Corner piece that stiffens right-angled joints in a robot's stand, 360 a year.

- Datum: the inside corner of the joint.
- One leg lies on a 35 mm wide slotted profile, or on a plate over one, with an M5 slot nut 28 mm from the corner.
- The other leg lies on a plate with an M5 thread, or on a profile with a slot nut, 27 mm from the corner.
- Room: 53 mm along the profile, 41 mm along the plate, 35 mm wide.
- Both screws are put in with a hex key from the open side of the corner.
- Worst load: a loaded arm bends the joint with 48 N m. Two of these pieces, with plate screws 89 mm apart, take it as 540 N of pull or push each.
- Stiffness counts: the robot's hand is 0.75 m from the joint.

With 540 N at the plate screw, a bare angle 5 mm thick would bend at 540 x 22 / 146 mm³ = 81 MPa. That is safe, but the screw would move by almost 0.1 mm, which is more than 1 mm at the hand. The two legs therefore need webs between them.

I mill the piece from 6061-T6. The triangle is cut from the side, 48 mm along the profile and 40 mm along the plate, with 2 mm toes instead of sharp edges. Then one pocket is cut between the webs. It leaves 5 mm legs and a 4 mm web at each edge, so the screw heads have 27 mm of width and a straight way in for the key. The 5.5 mm corner radius lets a stout cutter reach the pocket's 35 mm depth.

The full 35 mm width matches the profile. Both holes are plain 5.5 mm, so the legs can settle on their faces before the screws are tightened.

The part in build123d (millimetres):

```python
"""Gusset."""

from typing import NamedTuple
from build123d import *

X, Y, Z = Vector(1, 0, 0), Vector(0, 1, 0), Vector(0, 0, 1)
PITCH = {2.5: 0.45, 3: 0.5, 4: 0.7, 5: 0.8, 8: 1.25}  # ISO 261, coarse
CLEAR = {2.5: 2.9, 3: 3.4, 4: 4.5, 5: 5.5, 8: 9}  # ISO 273, medium
COUNTERBORE = {3: 6.5, 4: 8}
SUNK_HEAD = 2.24  # ISO 10642: head diameter over thread diameter
LEAD_IN = 0.4  # chamfer on seats and spigots
CHIP_ROOM = 0.6  # a blind hole is drilled this much deeper than its pin needs


class Holes(NamedTuple):
    """Like holes in one face: "plain", "counterbore", "countersink", "tap", "ream" or "seat"."""

    kind: str
    size: float  # the screw's thread, or the diameter of a plain hole, reamed hole or seat
    at: list  # middles of the mouths
    out: Vector  # the way the mouths look
    depth: float
    sink: float = 0  # how far a screw sits under the face, or the lead-in of a reamed hole
    blind: bool = False


def about(width, middle=0):
    return middle - width / 2, middle + width / 2


PROFILE = 35
HALF = PROFILE / 2
PLATE = 5
GUSSET_LONG, GUSSET_SHORT, GUSSET_WEB, GUSSET_TOE, GUSSET_CORNER = 48, 40, 4, 2, 5.5
GUSSET_LONG_SCREW = Holes("plain", CLEAR[5], [Vector(28, 0, PLATE)], Z, PLATE)
GUSSET_SHORT_SCREW = Holes("plain", CLEAR[5], [Vector(PLATE, 0, 27)], X, PLATE)


def plane(axis, level):
    """A sketch plane square to an axis; a sketch's coordinates are the other two, in the order x, y, z."""
    return Plane.YZ.offset(level) if axis.X else Plane.XZ.offset(-level) if axis.Y else Plane.XY.offset(level)


def pull(axis, span, mode=Mode.ADD):
    """Extrudes the open sketch, which lies at span[0], to span[1]."""
    extrude(amount=span[1] - span[0], dir=axis, mode=mode)


def outline(*points, mode=Mode.ADD):
    area = sum(a[0] * b[1] - b[0] * a[1] for a, b in zip(points, points[1:] + points[:1]))
    Polygon(*(points if area > 0 else points[::-1]), align=None, mode=mode)


def drill(*patterns):
    """Cuts hole patterns into the part that is being built."""
    down = (Align.CENTER, Align.CENTER, Align.MAX)
    for holes in patterns:
        size, depth = holes.size, holes.depth
        with Locations(*(Plane(p, z_dir=holes.out) for p in holes.at)):
            Cylinder((CLEAR[size] if holes.kind.startswith("counter") else size) / 2, depth, align=down, mode=Mode.SUBTRACT)
            if holes.kind == "counterbore":
                Cylinder(COUNTERBORE[size] / 2, holes.sink, align=down, mode=Mode.SUBTRACT)
            elif holes.kind == "countersink":
                rim = SUNK_HEAD * size / 2 + holes.sink
                Cone(size / 2, rim, rim - size / 2, align=down, mode=Mode.SUBTRACT)
            elif holes.kind == "seat":
                Cone(size / 2 - LEAD_IN, size / 2 + LEAD_IN, 2 * LEAD_IN, align=down, mode=Mode.SUBTRACT)
            elif holes.kind == "tap" and holes.blind:
                Cylinder((size - PITCH[size]) / 2, depth + 2 * PITCH[size], align=down, mode=Mode.SUBTRACT)
            elif holes.blind:
                Cylinder(size / 2 - (0.1 if holes.kind == "ream" else 0), depth + CHIP_ROOM, align=down, mode=Mode.SUBTRACT)
            if holes.kind == "ream" and holes.sink:
                Cone(size / 2 - holes.sink, size / 2 + holes.sink, 2 * holes.sink, align=down, mode=Mode.SUBTRACT)


with BuildPart() as gusset:
    with BuildSketch(plane(Y, -HALF)):
        outline((0, 0), (GUSSET_LONG, 0), (GUSSET_LONG, GUSSET_TOE), (GUSSET_TOE, GUSSET_SHORT), (0, GUSSET_SHORT))
    pull(Y, about(PROFILE))
    with BuildSketch(plane(Z, PLATE)):
        with Locations((PLATE + GUSSET_LONG, 0)):
            RectangleRounded(2 * GUSSET_LONG, PROFILE - 2 * GUSSET_WEB, GUSSET_CORNER)
    pull(Z, (PLATE, GUSSET_SHORT), Mode.SUBTRACT)
    drill(GUSSET_LONG_SCREW, GUSSET_SHORT_SCREW)

result = gusset.part
```
